Needed twenty times a year, this part takes the drive of a robot's track, 25 N m at peak, from a chain sprocket into a 20 mm axle and the plastic wheel beside it. Measured outward along the axle from the face of the bearing's inner ring (27 mm across), the wheel offers a 96 mm recess with its floor at 20 mm, six M5 inserts on an 86 mm circle, one of them in line with the axle's key, and a 4 mm pin on the same circle, 2.5 mm high and 15 degrees anticlockwise from that insert as seen from the axle's end, the axle ends at 17.5 mm with an M6 thread and a 6 x 6 x 14 mm key standing 2.5 mm proud, and the sprocket, with a 22 mm bore and six M5 clearance holes on a 32 mm circle, seats at 54 mm. Dust must not pass through the part into the chain's housing, and the axle's end screw must stay reachable with the sprocket on.

Three neighbours share one axis, so I turn hub, flange and drum in one piece of 6061, then mill the keyway and drill the holes.

The hub is 36 mm across and touches the bearing with a 26 mm nose, so it presses on the inner ring only. Its bore is 18 mm deep and the axle ends 0.5 mm short of the floor. The end screw therefore clamps the hub to the bearing. If the key takes all 25 N m, it bears with 2,500 N on 2.5 x 8 mm, or 125 MPa, under half of this alloy's yield.

The flange is 4 mm thick and has no lightening holes, to keep dust from the chain. The drum ends in a 22 mm pilot that centres the sprocket metal to metal, with six M5 threads 8.5 mm deep. Its 17 mm bore lets the end screw's 13.4 mm head through. Behind the threads the drum is waisted to 27 mm to save weight.

The part in CadQuery (millimetres):

```python
"""Inner disc."""

import math
import cadquery as cq

PITCH = {2: 0.4, 2.5: 0.45, 3: 0.5, 4: 0.7, 5: 0.8, 6: 1}
CLEAR = {2: 2.4, 2.5: 2.9, 3: 3.4, 4: 4.5, 5: 5.5, 6: 6.6}
SUNK_HEAD = {3: (6.72, 1.86, 2), 4: (8.96, 2.48, 2.5), 5: (11.2, 3.1, 3), 6: (13.44, 3.72, 4)}
LEAD = 0.5  # lead-in on seats and shaft ends
SLIP = 0.04  # off a shaft that slides into its hub
BELT_W = 227
BELT_IN = 18
TRACK_MID = BELT_IN + BELT_W / 2
WHEEL_BACK = 198
DISC_D, DISC_T, DISC_SEAT = 96, 4, 9
DISC_BOLT_R = 43
DISC_BOLTS = 6
HUB_D, HUB_L, HUB_NOSE_D, HUB_NOSE_L, HUB_BORE_L = 36, 20, 26, 1, 18
BEARING_FACE = WHEEL_BACK + DISC_SEAT - HUB_L
REAR_PIN_ANGLE = 15
REAR_PIN_SOCKET = (4.1, 3)
REAR_BEARING = (20, 27, 42, 12)  # bore, inner ring, outside, width
AXLE_KEY = (6, 14)
KEYWAY_END = 12.5
SPROCKET_T = 5
SPROCKET_AT = 17
SPROCKET_BORE = 22
SPROCKET_BOLT_R = 16
SPROCKET_TAP = 8.5
DRUM_D, DRUM_BORE, DRUM_WAIST, DRUM_HEAD = 42, 17, 27, 13  # the inner disc's drum, which carries the sprocket on a pilot
DRUM_END = 2 * TRACK_MID - BEARING_FACE - SPROCKET_AT - SPROCKET_T


def polar(radius, count, start=0):
    return [(radius * math.cos(a), radius * math.sin(a)) for a in (math.radians(start + 360 * k / count) for k in range(count))]


def tap(body, z, points, d, depth):
    """A blind thread, with its core hole three pitches deeper."""
    return (
        body.copyWorkplane(cq.Workplane("XY", origin=(0, 0, z)))
        .pushPoints(points).hole(d, depth)
        .pushPoints(points).hole(d - PITCH[d], depth + 3 * PITCH[d])
    )


def turned(*points):
    """A round piece about z, from the (radius, z) corners of its half section."""
    return cq.Workplane("XZ").polyline(points).close().revolve(360, (0, 0, 0), (0, 1, 0))


REAR_PIN_AT = polar(DISC_BOLT_R, 1, REAR_PIN_ANGLE)


def keyed_disc():
    """Hub and flange, with keyway, screw holes and pin socket."""
    bore, rim, width = REAR_BEARING[0] / 2, DISC_D / 2 - SLIP, AXLE_KEY[0]
    disc = turned((0, HUB_BORE_L), (bore, HUB_BORE_L), (bore, LEAD), (bore + LEAD, 0), (HUB_NOSE_D / 2, 0), (HUB_NOSE_D / 2, HUB_NOSE_L),
                  (HUB_D / 2, HUB_NOSE_L), (HUB_D / 2, HUB_L), (rim - LEAD, HUB_L), (rim, HUB_L + LEAD), (rim, HUB_L + DISC_T), (0, HUB_L + DISC_T))
    # milled keyway with a round end
    keyway = cq.Workplane("XY").center(KEYWAY_END / 2, 0).slot2D(KEYWAY_END + width, width).extrude(HUB_BORE_L)
    pin_d, pin_depth = REAR_PIN_SOCKET
    socket = cq.Workplane("XY", origin=(0, 0, HUB_L)).pushPoints(REAR_PIN_AT).circle(pin_d / 2).extrude(pin_depth)
    return (
        disc.cut(keyway)
        .cut(socket)
        .copyWorkplane(cq.Workplane("XY", origin=(0, 0, HUB_L + DISC_T)))
        .pushPoints(polar(DISC_BOLT_R, DISC_BOLTS)).hole(CLEAR[5])
        .pushPoints([(0, 0)]).cskHole(CLEAR[6], SUNK_HEAD[6][0], 90)
    )


SPROCKET_BOLTS = polar(SPROCKET_BOLT_R, DISC_BOLTS)
PILOT_R, PILOT_END = SPROCKET_BORE / 2 - SLIP / 2, DRUM_END + SPROCKET_T - LEAD
DRUM_TOP = [(PILOT_R - LEAD, PILOT_END), (PILOT_R, PILOT_END - LEAD), (PILOT_R, DRUM_END), (DRUM_D / 2, DRUM_END)]
DRUM_GROOVE = (HUB_L + DISC_T + 2, DRUM_END - DRUM_HEAD)


def make_inner_disc():
    """Hub, flange and drum. The flange has no lightening holes, as it closes the chain's room"""
    face, (low, high) = HUB_L + DISC_T, DRUM_GROOVE
    drum = turned((DRUM_BORE / 2, face), (DRUM_BORE / 2, PILOT_END), *DRUM_TOP, (DRUM_D / 2, high), (DRUM_WAIST / 2, high),
                  (DRUM_WAIST / 2, low), (DRUM_D / 2, low), (DRUM_D / 2, face))
    return tap(keyed_disc().union(drum), DRUM_END, SPROCKET_BOLTS, 5, SPROCKET_TAP)


result = make_inner_disc()
```
